Hopper and conveyor meet at a bolted joint that must hold back dust and wash water. This part seals it.

- Both flanges are flat, 150 mm square, stainless. The lower one has a 108.3 mm round bore; the opening above is of about the same reach.
- Four M8 bolts sit at the corners of a 124 mm square, centred on the bore.
- Round each bolt a steel washer, 16 mm outside and 1.6 mm thick, sets the distance between the flanges.
- These washers must not fall out while the hopper is lowered on.
- Dry malt, food contact, 70 °C water; the joint is opened now and then for cleaning.
- 120 a year.

The washers fix the closed gap at 1.6 mm, so thickness decides the squeeze. I take 2 mm food-grade silicone, which is pressed by a fifth when the flanges reach the washers. The bolts then clamp steel, and the rubber cannot be crushed by overtightening.

The outline follows the flanges, 150 mm square with 6 mm corners, and the bore is 108.3 mm, level with the pipe below so that no rubber hangs in the grain.

The four holes are 15.7 mm, 0.3 mm smaller than the washers. The silicone grips them, and gasket and washers go on as one piece. About 5 mm of rubber remains between hole and edge, over twice the thickness, so the web does not tear when handled. The gasket is cut from flat sheet, without a mould.

CAD program (FreeCAD, mm):

```python
"""Neck gasket."""

import FreeCAD as App
import Part
from FreeCAD import Vector

PLATE_T = 6
SHIM_T = 1.6
M8_SHIM = (8.4, 16, SHIM_T)
GASKET_T = 2
M8_POCKET = M8_SHIM[1] - 0.3
TUBE_D = 114.3
TUBE_WALL = 3
BORE = TUBE_D - 2 * TUBE_WALL
NECK_FLANGE = 150
hole = M8_POCKET
thickness = GASKET_T

flange = Part.makeBox(
    NECK_FLANGE,
    NECK_FLANGE,
    thickness,
    Vector(-NECK_FLANGE / 2, -NECK_FLANGE / 2, 0),
)
corners = [e for e in flange.Edges if e.BoundBox.ZLength > thickness / 2]
flange = flange.makeFillet(PLATE_T, corners)
opening = Part.makeCylinder(BORE / 2, thickness)
neck_holes = [
    Part.makeCylinder(hole / 2, thickness, Vector(x, y, 0))
    for x in (-62, 62)
    for y in (-62, 62)
]

result = flange.cut([opening] + neck_holes)
Part.show(result)
```
